- Input gear of a planetary wheel drive, on the motor's shaft, which runs on 33 mm beyond the gear at 15.92 mm in diameter; the gear goes on over that end.
- Datum: the shaft's axis. The seat is 16.03 mm in diameter, with a round-ended key 5 mm wide and 14 long that stands 2 mm proud.
- It drives three planets of 27 teeth, module 2, 20 degree pressure angle, 16 mm wide, whose centres lie 45 mm from the axis.
- Torque: 12 N m rated, 40 N m peak, in both directions; up to 3,100 rpm.
- Runs in oil, in a sealed housing with a life as long as the robot's.
- It must not work loose when the drive reverses.
- 360 a year.

A centre distance of 45 mm at module 2 leaves 90 / 2 - 27 = 18 teeth for the sun. At 40 N m each of the three meshes carries 40 / (3 x 0.018) = 741 N. Over a 16 mm face, with a form factor of 0.31, that is about 75 MPa at the root. Bending is easy, so wear decides. This gear meets three planets in every turn relative to their carrier, and case-hardened 16MnCr5 gives it a hard flank over a tough core.

The bore is ground to 16.00 after hardening, 0.03 under the shaft, so the press fit keeps the key from rocking when the drive reverses. The keyway points at the middle of a tooth, which leaves almost 5 mm of steel from its corners to the root circle. The teeth are thinned by 0.1 mm for backlash.

The model, in build123d:

```python
"""First sun."""

from math import acos, cos, degrees, hypot, pi, radians, sin, tan
from build123d import *

MODULE = 2
SUN_TEETH = 18
BACKLASH = 0.1
FACE_W = 16
KEY_W = 5
SUN_KEYWAY = 10.3
CUT = Mode.SUBTRACT


def polar(r, angle):
    return r * cos(radians(angle)), r * sin(radians(angle))


def chamfered(profile):
    """The points of a profile; a third number chamfers that corner."""
    points = []
    for k, (r, z, *size) in enumerate(profile):
        for other in (profile[k - 1], profile[(k + 1) % len(profile)]) if size else ():
            f = size[0] / hypot(other[0] - r, other[1] - z)
            points.append((r + f * (other[0] - r), z + f * (other[1] - z)))
        points += [] if size else [(r, z)]
    return points


def half_section(profile):
    return Face(Wire.make_polygon([(r, 0, z) for r, z in chamfered(profile)]))


def shape(points, plane=Plane.XY):
    """A polygon; a third number rounds that corner."""
    face = Face(Wire.make_polygon([p[:2] for p in points]))
    for x, y, r in (p for p in points if len(p) > 2):
        face = face.fillet_2d(r, [face.vertices().sort_by_distance((x, y, 0))[0]])
    return plane * (face if face.normal_at().Z > 0 else -face)


def tooth_flank(module, teeth, root, tip, thinner, steps):
    """Radius and angle from the tooth's middle, along an involute flank of 20 degrees."""
    base, involute = module * teeth / 2 * cos(radians(20)), lambda a: tan(a) - a
    half = (pi * module / 2 - thinner) / (module * teeth) + involute(radians(20))
    radii = [max(root, base) + (tip - max(root, base)) * k / steps for k in range(steps + 1)]
    return [(root, degrees(half))] * (root < base) + [(r, degrees(half - involute(acos(base / r)))) for r in radii]


def gear_sizes(module, teeth, inside=False):
    """Module, teeth, least and greatest radius and thinning of a gear, or of the hole in an internal one."""
    pitch = module * teeth / 2
    return (module, teeth, pitch - 0.8 * module, pitch + 1.25 * module, -BACKLASH) if inside else (module, teeth, pitch - 1.25 * module, pitch + module, BACKLASH)


def toothed(sizes, z):
    flank, step, edges = tooth_flank(*sizes, 2), 360 / sizes[1], []
    for k in range(sizes[1]):
        up, down = ([(*polar(r, k * step + way * a), z) for r, a in flank] for way in (-1, 1))
        edges += [Edge.make_three_point_arc(*side[-3:]) for side in (up, down)] + [Edge.make_line(*side[:2]) for side in (up, down) if len(side) > 3]
        edges += [Edge.make_line(up[-1], down[-1]), Edge.make_line(down[0], (*polar(flank[0][0], (k + 1) * step - flank[0][1]), z))]
    face = Face(Wire(edges))
    return face if face.normal_at().Z > 0 else -face


def box(x0, y0, x1, y1, r=0):
    return [(x, y, r) if r else (x, y) for x, y in ((x0, y0), (x1, y0), (x1, y1), (x0, y1))]


SUN = gear_sizes(MODULE, SUN_TEETH)
SUN_1 = [(8, 0, 0.5), (SUN[3], 0), (SUN[3], FACE_W), (8, FACE_W, 0.5)]
blank = SUN_1
sizes = SUN
keyway = SUN_KEYWAY

with BuildPart() as part:
    revolve(half_section([(r + (r == sizes[3]), *rest) for r, *rest in blank]), Axis.Z)
    extrude(toothed(sizes, 0), blank[2][1], mode=Mode.INTERSECT)
    if keyway:
        extrude(shape(box(0, -KEY_W / 2, keyway, KEY_W / 2)), FACE_W, mode=CUT)

result = part.part
```
